A small C-shaped claw at the end of a toy robot's short arm has to be kept on its peg, and this piece does that while finishing the hand to the eye. The peg stands 3.1 mm out of the forearm and has four crush ribs, 2.7 mm across their crests on a 2.44 mm body; the claw takes up the first 1.5 mm with a hub 5.6 mm across. Children press it on by hand, nothing but their fingers loads it afterwards, and 60,000 a year are needed.

After the claw, 1.6 mm of peg is left, so the cap is a ring 1.6 mm thick and the peg ends flush with its face. A plain 2.6 mm bore is 0.1 mm smaller than the peg's ribs, so the ribs do the gripping and the bore needs no features of its own.

At 6 mm across, the cap just covers the claw's 5.6 mm hub and leaves a wall of 1.7 mm round the bore. The front edge is rounded by 0.7 mm for the fingers.

It is moulded in ABS. The whole ring lies in one half of the mould and the other half closes its flat back, so the parting line falls on the edge that sits against the claw.

The model, in FreeCAD:

```python
"""Hand cap."""

import FreeCAD as App
import Part
from FreeCAD import Vector

HAND_PEG = 2.6
HAND_CAP_D = 6
HAND_CAP_THICK = 1.6

cap = Part.makeCylinder(HAND_CAP_D / 2, HAND_CAP_THICK)
rim = [e for e in cap.Edges if isinstance(e.Curve, Part.Circle) and abs(e.CenterOfMass.z - HAND_CAP_THICK) < 1e-6]
cap = cap.makeFillet(0.7, rim)

result = cap.cut(Part.makeCylinder(HAND_PEG / 2, HAND_CAP_THICK + 2, Vector(0, 0, -1)))
Part.show(result)
```
